Rear half of the motor head on a laboratory burette. The head is split through the piston's axis and comes off the liquid end for cleaning. Heights start at the liquid end's deck.
- Deck: an O-ring, 52 to 55 mm across; at the rear a tab, 6 mm wide and 2.5 high.
- Lock ring, which holds the head down on both sides, half on this part: bore 58.4 mm, groove 62.6, lip 3.5 mm up, top at 6.5.
- Drive chassis: 57 mm across, from 113 to 122.5 mm, its tail 34.6 wide and reaching 42 mm back. It pushes up with 80 N, at stall 278 N.
- Motor, upright on the chassis: 28 mm square, from 122.5 to 167.5 mm, reaching 39 mm back.
- The drive's two screw ears: at 90 mm, 24 either side.
- Front shell's screw bosses: at 78 and 172 mm, 24 either side. Window's dowel holes: at 11 and 50 mm, 29 either side.
- M8 cable socket behind, at 57 mm. Spindle rises to 238.
- Wiped, never steamed; 2,000 a year.

The shell carries the drive's thrust down to the lock ring. As it is only wiped, ABS will do. It is moulded with 2.5 mm walls and drawn square to the split, so all bosses run that way.

The barrel is 63 mm across and clears the chassis by 0.5 mm. Behind it a spine sweeps out to 48.5 mm, which leaves 4 mm behind the chassis' tail. Ledges at 122.5 mm take the thrust, and two bosses ending at the split take the drive's ears.

The foot is 58 mm across and has a notch for the tab. It carries the rear half of two lugs, each half 10 mm wide and 3.5 mm high. If they held the whole stall load alone, their shear would be 278 / (2 x 10 x 3.5) = 4 MPa.

The case screws sit in deep counterbores, with their heads 2.5 mm from the split, so short screws reach the front shell. The cable socket has a flat pad.

CAD program (CadQuery, mm):

```python
"""Rear shell."""

from math import cos, radians, sin, tan

import cadquery as cq

DRAFT = 1
SLOPE = tan(radians(DRAFT))
PILOT = 2.3
CLEAR = 3.2
BODY_R, WALL = 31.5, 2.5
FLOOR_Z = 39
DECK_Z = 52
STROKE = 90
OVERRUN = 2
LUG_R, LUG_W, LUG_H, FOOT_R, FOOT_IN, FOOT_H, TAB = 31, 20, 3.5, 29, 26.4, 7, (6, 2.5)
STEP_Z = 183
HEAD_H = 245
TURRET_R = 21
SPINE_Y = 48.5
SPINE_CORNER = 13
SPINE_Z = 103
SPINE_SWEEP = 50
LAP, LAPS = 1.2, [(86, 164), (STEP_Z + 3, HEAD_H)]  # the shells overlap at their seams
SHELL_SCREWS = [(x, z) for x in (-24, 24) for z in (78, 172)]
DRIVE_SCREWS = [(x, 90) for x in (-24, 24)]
PINS, PIN_D, PIN_L, PIN_OUT = [(x, z) for x in (-29, 29) for z in (11, 50)], 2, 8, 2.9  # dowels hold the window
PIN_HOLE = PIN_D + 0.1
SOCKET_Z = 57
SOCKET_D = 8
SOCKET_PAD = 32
PISTON_H = 18
WAVE_H = 1
COVER_Z = FLOOR_Z + PISTON_H + STROKE + OVERRUN - DECK_Z
NUT_Z = COVER_Z + WALL + WAVE_H
NUT_H = 19.5
CHASSIS_Z = NUT_Z + NUT_H + WALL
CHASSIS_H = 9.5
LEDGE_R, LEDGE_T = 27.3, 2


def rod(d, start, end):
    """An upright round."""
    return cq.Workplane("XY", origin=(0, 0, start)).circle(d / 2).extrude(end - start)


def slab(y0, y1, z0=-1, z1=HEAD_H + 1):
    return cq.Workplane("XY", origin=(-50, y0, z0)).box(100, y1 - y0, z1 - z0, centered=False)


def head_body(inset):
    """Barrel, turret and spine, less inset all round. The seam is y = 0, and roofs and sides fall away from it."""
    half, back, top = TURRET_R - inset, SPINE_Y - inset, HEAD_H - inset
    r, step = BODY_R - inset, STEP_Z - inset
    foot = FOOT_H + inset
    profile = (
        cq.Sketch()
        .polygon([(0, foot), (r - WALL, foot), (r, foot + 0.5), (r, step), (0, step + 3 * SLOPE * r), (0, foot)])
        .vertices(cq.selectors.NearestToPointSelector((r, step, 0)))
        .fillet(1.5 - inset / 2)
    )
    barrel = cq.Workplane("XZ").placeSketch(profile).revolve(360, (0, 0, 0), (0, 1, 0))

    sweep, sweep_y = SPINE_SWEEP - inset, SPINE_Y - SPINE_SWEEP
    sides = (
        cq.Workplane("XY")
        .polyline([(s * (half - y * SLOPE), y) for s, y in ((1, -5), (1, 60), (-1, 60), (-1, -5))])
        .close()
        .extrude(HEAD_H + 10)
    )
    roof = (
        cq.Workplane("YZ", origin=(-50, 0, 0))
        .polyline([(-50, 0), (50, 0), (50, top - 50 * SLOPE), (0, top), (-50, top - 50 * SLOPE)])
        .close()
        .extrude(100)
    )
    turret = (
        cq.Workplane("YZ", origin=(-half - 1, 0, 0))
        .moveTo(back, SPINE_Z)
        .threePointArc(
            (sweep_y + sweep * cos(radians(45)), SPINE_Z - sweep * sin(radians(45))),
            (sweep_y, SPINE_Z - sweep),
        )
        .lineTo(sweep_y, top + 5)
        .lineTo(back, top + 5)
        .close()
        .extrude(2 * (half + 1))
        .intersect(sides)
        .edges()
        .filter(lambda e: e.Center().y > 26 and abs(e.Center().x) > 1)
        .fillet(SPINE_CORNER - inset)
        .intersect(slab(0, 60, z1=top + 5))
        .union(rod(2 * half, STEP_Z - 10, top + 5).intersect(slab(-60, 0, z1=top + 5)))
        .intersect(roof)
    )
    if not inset:
        turret = (
            turret.edges()
            .filter(lambda e: e.BoundingBox().zmin > top - 2 and abs(e.Center().y) > 1)
            .fillet(1)
        )
    return barrel.union(turret)


def housing():
    """The whole skin, with the bayonet's foot."""
    lugs = cq.Workplane("XY").rect(2 * BODY_R, LUG_W).extrude(LUG_H).intersect(rod(2 * LUG_R, 0, LUG_H))
    return (
        head_body(0)
        .union(rod(2 * FOOT_R, 0, FOOT_H))
        .union(lugs)
        .cut(head_body(WALL))
        .cut(rod(2 * FOOT_IN, 0, FOOT_H + WALL))
    )


def rib(x, z, wide, high, start):
    """A drafted rib along y, from its free end to the wall."""
    length = 22
    growth = 2 * length * tan(radians(0.5))
    return (
        cq.Workplane("XZ", origin=(x, start, z))
        .rect(wide, high)
        .workplane(offset=-length)
        .rect(wide + growth, high + growth)
        .loft()
    )


def ledges():
    """The chassis lies between them, and gives the upper one the piston's thrust."""
    ring = cq.Workplane("XY").circle(BODY_R - WALL / 2).circle(LEDGE_R).extrude(LEDGE_T)
    upper = ring.translate((0, 0, CHASSIS_Z))
    lower = ring.translate((0, 0, CHASSIS_Z - CHASSIS_H - LEDGE_T - 0.2))
    return upper.union(lower)


def along_y(places, d, start, end, draft=0.0):
    """Rounds along y at each (x, z); with draft they narrow from start to end."""
    r = d / 2
    piece = (
        cq.Workplane("XY")
        .polyline([(0, start), (r, start), (r - abs(end - start) * tan(radians(draft)), end), (0, end)])
        .close()
        .revolve(360, (0, 0, 0), (0, 1, 0))
        .val()
    )
    return cq.Workplane(obj=cq.Compound.makeCompound([piece.moved(cq.Location((x, 0, z))) for x, z in places]))


shell = housing().intersect(slab(0, 60))

lap_body = head_body(WALL / 2 - 0.05)
for start, end in LAPS:
    shell = shell.cut(lap_body.intersect(slab(-1, LAP + 0.1, start - 0.2, end + 0.2)))

# Bosses and ribs that grow along y from the shell's wall, trimmed within that wall
within = head_body(WALL / 4).intersect(slab(0, 60))
bosses = (
    along_y(SHELL_SCREWS, 10.6, 28, 0, 0.5)
    .union(along_y(PINS, 5.2, 16, 0, 0.7))
    .union(ledges().intersect(slab(8, 60)).cut(cq.Workplane("XY").box(38, 100, 2 * HEAD_H)))
)
shell = shell.union(bosses.intersect(within))

drive_bosses = along_y(DRIVE_SCREWS, 6.6, 24, 0, 0.5)
for x, z in DRIVE_SCREWS:
    drive_bosses = drive_bosses.union(rib(x * 1.18, z, 5, 1.4, LAP + 0.5))
shell = shell.union(drive_bosses.intersect(within))

shell = (
    shell.cut(along_y(DRIVE_SCREWS, PILOT + 0.1, 0, 15.5, 0.6))
    # takes the deck's tab
    .cut(cq.Workplane("XY", origin=(0, FOOT_R, 0)).box(TAB[0] + 0.3, 10, TAB[1] + 0.3, centered=(True, True, False)))
    .union(along_y([(0, SOCKET_Z)], 16, SOCKET_PAD - 3.8, SOCKET_PAD, 3))
    .cut(along_y(SHELL_SCREWS, 6.4, 28, WALL, 0.5))
    .cut(along_y(SHELL_SCREWS, CLEAR, 0, WALL))
    .cut(along_y(PINS, PIN_HOLE, 0, PIN_L - PIN_OUT))
    .cut(along_y([(0, SOCKET_Z)], SOCKET_D + 0.3, 40, 26, 0.5))
)

result = shell
```
